On a boat's sensor head, this part closes the top of a 150 mm square column, carries two side lights and shelters a radio behind the column. From the column's axis, x forward, four M8 tie rods at (±62, ±62) mm clamp it between the column and the spacers of an antenna carrier 55 mm above; each light, 60 × 30 mm, sits at (20, ±100) on two M4 screws 36 mm apart fore and aft. Three light leads go down near (10, 0) to (20, ±14), five 6 mm antenna leads at x = −110 within y = ±34, and the radio reaches back to x = −143; it stands in salt spray, and six are needed a year.

The shelf is clamped over the column's walls, so it carries little bending. I use 8 mm 6061 plate, which gives the lights' M4 screws two diameters of thread, and paint it against salt.

Ahead, the plate is 240 mm wide, 5 mm beyond the lights. Aft it runs to x = −150 on the centreline, just past the radio, and spreads into two swept wings some 384 mm across.

One 50 mm hole at x = 10 passes the three light leads into the column. The antenna leads drop behind the column, so they get a slot of their own, 24 × 84 mm, right over the radio. As drawn, both openings have square edges at the plate's faces, which would chafe the leads: round them to 1 mm, above and below, before painting. The tie rods have 9 mm clearance holes.

Outline and openings are laser-cut in one go, and only the M4 holes are tapped.

CAD program (OpenSCAD, mm):

```openscad
// Head shelf.

$fn = 96;

PORT = 1;
STARBOARD = -1;
HANDS = [STARBOARD, PORT];

function corners(x, y) = [for (i = [-1, 1], j = [-1, 1]) [i * x / 2, j * y / 2]];

HEAD_PLATE = 8;
TIE_HOLES = corners(124, 124);
HEAD_SHELF = [[85, 120], [-70, 120], [-180, 195], [-205, 170], [-150, 60]];
SIDE_LIGHT_AT = [for (hand = HANDS) [20, hand * 100]];
SIDE_LIGHT_HOLES = [[-18, 0], [18, 0]];
SIDE_LIGHT_SCREW_AT = [for (place = SIDE_LIGHT_AT, point = SIDE_LIGHT_HOLES) place + point];
CLEARANCE = 9; // M8

eps = 0.1;

// Through holes along z.
module holes(points, d) {
    for (p = points)
        translate([p[0], p[1], -eps])
            cylinder(d = d, h = HEAD_PLATE + 2 * eps);
}

// A polygon with rounded corners.
module outline(points, radius) {
    offset(r = -radius) offset(delta = radius) // inner corners
        offset(r = radius) offset(delta = -radius) // outer corners
            polygon(points);
}

function both_sides(port) = concat(
    port,
    [for (i = [len(port) - 1 : -1 : 0]) if (port[i][1] != 0) [port[i][0], -port[i][1]]]
);

module rounded(length, width, radius) {
    offset(r = radius)
        square([length - 2 * radius, width - 2 * radius], center = true);
}

difference() {
    linear_extrude(HEAD_PLATE)
        outline(both_sides(HEAD_SHELF), 10);
    translate([-110, 0, -eps])
        linear_extrude(HEAD_PLATE + 2 * eps)
            rounded(24, 84, 10);
    holes(TIE_HOLES, CLEARANCE);
    holes([[10, 0]], 50);
    holes(SIDE_LIGHT_SCREW_AT, 4);
}
```
